This plate joins a robot arm's foot to a kiosk column. The column is 250 mm across and has eight M8 threads on a 192 mm circle, the first at 0°. The foot, 149 mm across and on the same centre, has four M8 screws on a 132 mm circle from 45°, which reach 10 mm below its underside, and a hole and a slot for 8 mm dowels on a 126 mm circle at 90° and 270°. At 0° a cable plug about 20 mm thick leaves the foot level, its axis 13 mm above the underside. The arm weighs up to 27 kg and its drives peak at 150 N m in tilt and in twist. The place is indoors and wiped wet; 4,000 are needed a year.

The plate must take two screw patterns and leave the plug's way free. I make it a disc of S235, 220 mm across and 12 mm thick, which gives the foot's screws their full 10 mm of thread.

The column's screws pass 9 mm holes. Their heads lie in counterbores 15 mm wide and 8.3 mm deep, since an 8 mm head standing proud at 0° would meet the plug. That leaves 3.7 mm under a head. At 150 N m of tilt the most loaded screw pulls 2 × 150 / (8 × 0.096) = 390 N, which shears that floor with under 3 MPa.

The outline is laser cut. Holes, threads and the two 7.98 mm press holes for the dowels are made in a jig, and the foot's slot takes up the scatter between them. Black paint keeps off rust.

The part in FreeCAD (millimetres):

```python
"""Pedestal plate. The heads of its eight M8 lie sunk, clear of the robot cable's plug."""

import math

import FreeCAD as App
import Part
from FreeCAD import Vector

PLATE_D, PLATE_T, PLATE_BOLTS, PLATE_SINK = 220, 12, 192, (15, 8.3)
BASE_BOLTS = 132
BASE_PINS = 126
CLEARANCE = {2: 2.4, 3: 3.4, 4: 4.5, 5: 5.5, 6: 6.6, 8: 9}


def polar(r, angle):
    return r * math.cos(math.radians(angle)), r * math.sin(math.radians(angle))


def circle_of(r, count, start=0):
    return [polar(r, start + 360 * k / count) for k in range(count)]


def discs(places, d, z=0):
    """Circles of diameter d at height z: the counterbores start from these."""
    return Part.makeCompound(
        [Part.Face(Part.Wire(Part.makeCircle(d / 2, Vector(x, y, z)))) for x, y in places]
    )


up = Vector(0, 0, PLATE_T)
plate = Part.makeCylinder(PLATE_D / 2, PLATE_T)
plate = plate.cut(discs(circle_of(PLATE_BOLTS / 2, 8), CLEARANCE[8]).extrude(up))
plate = plate.cut(discs(circle_of(BASE_BOLTS / 2, 4, 45), 8).extrude(up))  # M8
plate = plate.cut(discs(circle_of(BASE_PINS / 2, 2, 90), 7.98).extrude(up))  # the dowels are pressed in
sinks = discs(circle_of(PLATE_BOLTS / 2, 8), PLATE_SINK[0], PLATE_T)
plate = plate.cut(sinks.extrude(Vector(0, 0, -PLATE_SINK[1])))

result = plate
Part.show(result)
```
